Two clear pockets on the front of a machine's cabinet each hold a loose insert for the notes that the line keeps at the machine. Design the insert.

Inside, a pocket is 214 mm wide, 166 mm high from its floor to its open mouth, and 4 mm deep. Its two lower corners have a radius of 3.5 mm. The pocket's front faces 9 degrees downward, so whatever stands in it tips against the clear wall.

The insert is dropped in from above and stands on the pocket's floor. It should not reach the mouth, where sleeves brush past. It carries no load but its own weight. The place is dry, at room temperature, and apart from anything that touches wafers. Quantity: 300 a year.

A loose insert that carries only writing can be a plain rectangle of coloured card, 0.5 mm thick. It is laser-cut, so 300 a year need no cutting die.

The card is 192 mm wide in a pocket of 214 mm. The 11 mm on each side let it drop in without being lined up, and in the middle its square lower corners are clear of the pocket's 3.5 mm radii, so they need no rounding.

At 150 mm high it ends 16 mm below the mouth, out of the way of sleeves.

The pocket is 4 mm deep, which leaves 3.5 mm for a card that has curled a little. Because the pocket leans, the card rests against the clear wall by its own weight and can be read there. It needs no clip, hole or glue.

CAD program (build123d, mm):

```python
"""Card."""

from build123d import *

UP = (Align.CENTER, Align.CENTER, Align.MIN)
CARD = (192, 150, 0.5)


def rect(x0, x1, y0, y1, r=0):
    return [(x0, y0, r), (x1, y0, r), (x1, y1, r), (x0, y1, r)]


def centred(size, r=0, at=(0, 0)):
    return rect(at[0] - size[0] / 2, at[0] + size[0] / 2, at[1] - size[1] / 2, at[1] + size[1] / 2, r)


def outline(corners):
    """A sketch through corners (x, y) or (x, y, radius)."""
    if sum(a[0] * b[1] - b[0] * a[1] for a, b in zip(corners, [*corners[1:], corners[0]])) < 0:
        corners = corners[::-1]
    with BuildSketch() as sketch:
        Polygon(*[c[:2] for c in corners], align=None)
        for x, y, r in [c for c in corners if len(c) > 2 and c[2]]:
            fillet(sketch.vertices().sort_by_distance((x, y, 0))[0], r)
    return sketch.sketch


def level(points, z):
    return [(x, y, z) for x, y in points]


def drill(places, d, depth, along=(0, 0, -1), mode=Mode.SUBTRACT):
    with Locations(*[Plane(p, z_dir=along).location for p in places]):
        Cylinder(d / 2, depth, align=UP, mode=mode)


def pad(corners, z0, z1, mode=Mode.ADD):
    extrude(Plane.XY.offset(z0) * outline(corners), amount=z1 - z0, mode=mode)


def plate(corners, t, *holes, windows=()):
    """A flat piece from z = 0 to t; holes are (diameter, places)."""
    with BuildPart() as piece:
        pad(corners, 0, t)
        if windows:
            extrude(Sketch([outline(window).face() for window in windows]), amount=t, mode=Mode.SUBTRACT)
        for d, places in holes:
            drill(level(places, t), d, t)
    return piece.part


result = plate(centred(CARD), CARD[2])
```
